A motor's front bearing, 100 mm outside, must be held back in its bracket against 588 N along the shaft. Its rear face is the datum; the bracket's hub ends 0.2 mm short of it and has four M5 threads on a 118 mm circle. Only the bearing face outside 86 mm diameter may be touched, since the seal lies within. A 56 mm shaft collar turns in the middle. Live coil ends begin 8 mm behind the datum, and the surrounding bore is 158 mm. The screws are driven from behind with a 95 mm rotor already on the shaft. The motor is built 3,000 times a year.

This is a flat ring, so it is laser cut from 4 mm S355 without a die, then drilled and countersunk in a jig and zinc plated.

The 88 mm bore clears the seal and still covers 6 mm of the bearing's outer ring all round. Because the bearing stands 0.2 mm proud of the hub, the ring presses on the bearing first. The outside is 134 mm, which leaves 2.4 mm of metal beyond the screw heads.

The coil ends decide the heads. Behind a 4 mm plate only 4 mm of air remains, and an M5 cap head, 5 mm high, would touch the winding. Countersunk heads lie flush and keep the whole distance. Their cones take 2.85 mm of the thickness, so a cylindrical edge of about 1.1 mm remains below. At 118 mm, the heads also stay outside the rotor, within a straight key's reach.

The part in build123d (millimetres):

```python
"""Bearing keeper."""

from build123d import *

KEEPER = (88, 134, 4)
KEEPER_PCD = 118


def circle_of(diameter, count, start=0):
    return [polar(diameter / 2, start + 360 * k / count) for k in range(count)]


KEEPER_SCREWS = circle_of(KEEPER_PCD, 4, 45)


def half_section(points):
    """A half section (radius, z), to be revolved about Z."""
    with BuildSketch(Plane.XZ) as sketch:
        Polygon(*points, align=None)
    return sketch.sketch


def tube_section(bore, outside, z0, z1, edge=0.0):
    a, b = bore / 2, outside / 2
    if not edge:
        return half_section([(a, z0), (b, z0), (b, z1), (a, z1)])
    return half_section([(a + edge, z0), (b - edge, z0), (b, z0 + edge), (b, z1 - edge), (b - edge, z1), (a + edge, z1), (a, z1 - edge), (a, z0 + edge)])


SUNK_HEAD = 11.2  # ISO 10642 M5

with BuildPart() as part:
    revolve(tube_section(KEEPER[0], KEEPER[1], 0, KEEPER[2]), Axis.Z)
    with Locations(*[(x, y, KEEPER[2]) for x, y in KEEPER_SCREWS]):
        CounterSinkHole(5.5 / 2, SUNK_HEAD / 2, counter_sink_angle=90)

result = part.part
```
